In a small air gripper, a piston closes each finger by pushing on its heel. This roller goes between them, so that the heel doesn't scrape along the piston's flat face.

It turns on a hardened dowel of 3.01 mm. Taking the dowel's axis as datum, the finger's two ears are rounded at 2.3 mm around it, and the pocket between them is 4 mm wide with its inner wall 3 mm away. The pusher is hard-anodised aluminium, 7.8 mm wide, and must touch nothing but the roller.

The push reaches 55 N at proof pressure. In each stroke the contact travels about 1.5 mm along the pusher, 180 cycles a minute, with grease applied once. We need 6,000 a year.

The diameter has to lie between the ears and the pocket wall. At 5.2 mm the roller stands 0.3 mm proud of the ears, so only it meets the pusher, and it clears the wall behind by 0.4.

It is 3.6 mm long in the 4 mm pocket, which leaves 0.4 of float. A longer line of contact spares the anodised face, so I use most of the width.

The bore is 3.1 mm. That gives 0.09 of play on the dowel, with room for the movement of hardening, and leaves a wall of 1.05 mm. Between its countersinks the bore bears over 3.0 mm: 55 / (3.0 × 3.0) is about 6 MPa.

It is turned from C45, hardened and ground. Both ends have the same 0.2 mm outer chamfer and 0.3 mm countersink, so it can go in either way round.

CAD program (build123d, mm):

```python
"""Heel roller."""

from build123d import *

BREAK = 0.2  # broken edges
LEAD = 0.3  # lead-in chamfers for assembly
HEEL_ROLLER_D, HEEL_ROLLER_L = 5.2, 3.6
HEEL_ROLLER_BORE = 3.1
d = HEEL_ROLLER_D
bore = HEEL_ROLLER_BORE
length = HEEL_ROLLER_L

with BuildPart() as part:
    Cylinder(d / 2, length)
    chamfer(part.edges().filter_by(GeomType.CIRCLE), BREAK)
    with Locations(Plane.XY.offset(length / 2), Plane.YX.offset(length / 2)):
        CounterSinkHole(bore / 2, bore / 2 + LEAD, length, 90)

result = part.part
```
